A window cleaning robot has a start button in its sloping top, and this part frames the button, guides it and keeps it from falling out. It sits in a round recess of 18.2 mm with a level floor, our datum, and a 14.3 mm hole through the floor; the top slopes by 5.7 degrees, so the recess is 0.1 mm deep at one side and 1.9 mm at the other. The button is 11 mm across and rises 3.9 mm above the datum; its brim, 13.4 mm across, lies 1.5 mm below the datum at rest and may lift by 0.5 mm, while a finger presses the button down by 0.25 mm. Spray may reach it, and 60,000 are needed a year.

The ring has to close a sloping recess neatly and stop the button's brim at a set height. I mould it in ABS, which suits the volume and can be glued into the recess.

An 18 mm flange rests on the recess floor. It is 2.9 mm high, so it stands at least 1 mm above the top even at the deep side, and the button still rises 1 mm above it. The upper edge is rounded by 1.2 mm for the finger.

A sleeve of 14.2 mm centres the ring in the 14.3 mm hole and reaches 1 mm below the floor. Its end face is the stop: the brim meets it after 0.5 mm of lift. The bore is 11.5 mm at the top, which leaves 0.25 mm round the button, and widens to 11.7 mm at the foot. One core pin can therefore form it and draw out, and the 13.4 mm brim can't pass.

The model, in CadQuery:

```python
"""Button ring."""

import cadquery as cq

BUTTON_D = 11
BEZEL_D = 18
BEZEL_HOLE = 14.3


def turned(*section):
    """A body of revolution about z, from (radius, height) corners."""
    return cq.Workplane("XZ").polyline(section).close().revolve(360, (0, 0), (0, 1))


bore, sleeve = BUTTON_D / 2 + 0.25, BEZEL_HOLE / 2 - 0.05
ring = (
    turned((bore + 0.1, -1), (sleeve, -1), (sleeve, 0), (BEZEL_D / 2, 0), (BEZEL_D / 2 - 0.1, 2.9), (bore, 2.9))
    .faces(">Z")
    .edges(cq.selectors.RadiusNthSelector(-1))
    .fillet(1.2)
)

result = ring
```
